A robot's elbow housing is open at the rear, where the leads of three motors turn round. This part closes it and is taken off for service.

- Datum: the elbow axis, 52 mm ahead of the housing's flat rear face.
- That face is 104 mm wide and runs from 36 mm below the axis to 79 mm above it, with 34 mm corners.
- It has M4 threads 40 mm to each side, at 62.4 mm above and 19.4 mm below the axis.
- The leads loop up to 30 mm behind the face.
- The elbow swings between two cheeks 148 mm apart, and past stop blocks on them that leave 118 mm. Nothing may stand more than 170 mm from the axis.
- It sees no load but knocks and hands, in a dusty workshop.
- It is painted with the arm, and 1,000 are needed a year.

A deep, rounded shell made 1,000 times a year justifies a mould, and PC-ABS takes knocks and paint. The shell is 46 mm deep with a wall of 2.5 mm at the rim and the back, so 43.5 mm remain inside for loops of 30 mm. Between the two the wall thins to about 1.9 mm, which is still within the 1.2 to 3.5 mm usual for PC-ABS. It narrows from 104 mm at the rim to 54 mm at the back. That gives it ample draft, and its farthest point is about 105 mm from the elbow axis.

The four screws sit in recesses 9 mm wide that open toward the edge and the back. The heads stay inside the outline, and the mould needs no slides. Each recess has a 3 mm floor. The flat rim is set on liquid gasket, which keeps the dust out.

The holes are 4.8 mm for M4. That allows 0.4 mm of error at each screw, while even a 0.5 % error in shrinkage over the 114 mm between opposite screws moves each one by only 0.3 mm.

CAD program (build123d, mm):

```python
"""Elbow cover. Its rim lies on z = 0, the housing's rear face, 52 mm behind the elbow axis. Z points to the rear, and Y up from the height of that axis."""

import math
from build123d import *

DRAFT = math.tan(math.radians(1.5))
UP = (0, 0, 1)


def tangents(circles):
    """Where a line that runs anticlockwise round circles (u, v, r) leaves each and meets the next. A negative r is a hollow."""
    runs = []
    for (u0, v0, r0), (u1, v1, r1) in zip(circles, [*circles[1:], circles[0]]):
        a = math.atan2(v1 - v0, u1 - u0) - math.asin((r1 - r0) / math.hypot(u1 - u0, v1 - v0))
        runs.append(((u0 + r0 * math.sin(a), v0 - r0 * math.cos(a)), (u1 + r1 * math.sin(a), v1 - r1 * math.cos(a)), a))
    return runs


def outline(circles, inset=0.0, on=Plane.XY):
    """The closed wire of arcs and tangents round the circles, moved in by inset."""
    circles = [(u, v, r - inset if abs(r) > 1e-9 else 0) for u, v, r in circles]
    runs, edges = tangents(circles), []
    for (u, v, r), before, after in zip(circles, [runs[-1], *runs], runs):
        if r:
            turn = math.copysign((math.copysign(1, r) * (after[2] - before[2])) % math.tau, r)
            a = before[2] + turn / 2
            edges.append(Edge.make_three_point_arc(before[1], (u + r * math.sin(a), v - r * math.cos(a)), after[0]))
        edges.append(Edge.make_line(after[0], after[1]))
    return Wire(edges).moved(on.location)


def corners(points):
    """The circles that round the corners (u, v, r) of an anticlockwise polygon."""
    circles = []
    for a, (u, v, r), c in zip([points[-1], *points], points, [*points[1:], points[0]]):
        p, q = Vector(a[0] - u, a[1] - v).normalized(), Vector(c[0] - u, c[1] - v).normalized()
        centre = Vector(u, v) + (p + q) * (r / abs(p.cross(q).Z))
        circles.append((centre.X, centre.Y, math.copysign(r, q.cross(p).Z)))
    return circles


def oblong(u0, u1, v0, v1, r):
    return corners([(u0, v0, r), (u1, v0, r), (u1, v1, r), (u0, v1, r)])


def at_z(z):
    return Plane.XY.offset(z)


def flow(*wires):
    return Solid.make_loft(list(wires))


def ruled(*wires):
    return Solid.make_loft(list(wires), ruled=True)


def spun(profile, at=(0, 0, 0), out=UP):
    """A round body from (diameter, distance along out) pairs; its ends are closed to the axis."""
    points = [(0, profile[0][1]), *((d / 2, h) for d, h in profile if d), (0, profile[-1][1])]
    body = Solid.revolve(Face(Wire.make_polygon([(r, 0, h) for r, h in points])), 360, Axis.Z)
    return body.moved(Plane(at, z_dir=out).location)


def rod(d, start, end, at=(0, 0, 0), out=UP):
    return spun([(d, start), (d, end)], at, out)


def round_the_rim(circles, inset, marks):
    """Screw places that lie inset from the outline, nearest the marks, each with the way out to the edge."""
    line, places = outline(circles, inset), []
    for mark in marks:
        p = line.distance_to_with_closest_points((*mark, 0))[1]
        way = (outline(circles).distance_to_with_closest_points(p)[1] - p).normalized()
        places.append((round(p.X, 1), round(p.Y, 1), way))
    return places


ELBOW_COVER_ROWS = [(0, 52, -36, 79, 34), (16, 50, -35, 74, 33), (30, 46, -32, 63, 31), (41, 38, -26, 48, 27), (46, 27, -17, 33, 20)]  # depth, half width, bottom, top, corner
ELBOW_SCREWS = round_the_rim(oblong(-52, 52, -36, 79, 34), 6, [(42, 64), (-42, 64), (-42, -21), (42, -21)])
COVER_WALL = 2.5
NOTCH_FLOOR = 3
COVER_HOLE = {3: 3.6, 4: 4.8}  # ISO 273 coarse, for the scatter of the shrinkage


def cover_forms(outside, room, screws, m, wall, well=()):
    """A cover's outside with its screw recesses, the room in it, and its screw holes. well: the circles of a recess with a screw in each."""
    top = outside.bounding_box().max.Z + 2
    slots = [[(u + run * way.X, v + run * way.Y, m + 0.5) for run in (0, 14)] for u, v, way in screws] + [well] * bool(well)

    def recess(slot, grow, floor):
        return ruled(*(outline(slot, (NOTCH_FLOOR - z) * DRAFT - grow, at_z(z)) for z in (floor, top)))

    skin = outside.cut(*(recess(slot, 0, NOTCH_FLOOR) for slot in slots))
    hollow = room.cut(*(recess(slot, wall * 0.8, -1) for slot in slots))
    return skin, hollow, [rod(COVER_HOLE[m], 0, NOTCH_FLOOR, (u, v, 0)) for u, v, _ in [*screws, *well]]


def cover(skin, hollow, holes):
    with BuildPart() as piece:
        add(skin)
        add([hollow, *holes], mode=Mode.SUBTRACT)
    return piece.part


def elbow_cover_forms():
    deep = ELBOW_COVER_ROWS[-1][0]
    body = lambda wall: flow(*(outline(oblong(-half, half, low, top, r), wall * (1 - z / deep / 2), at_z(z - wall * (z / deep) ** 2)) for z, half, low, top, r in ELBOW_COVER_ROWS))
    return cover_forms(body(0), body(COVER_WALL), ELBOW_SCREWS, 4, COVER_WALL)


result = cover(*elbow_cover_forms())
```
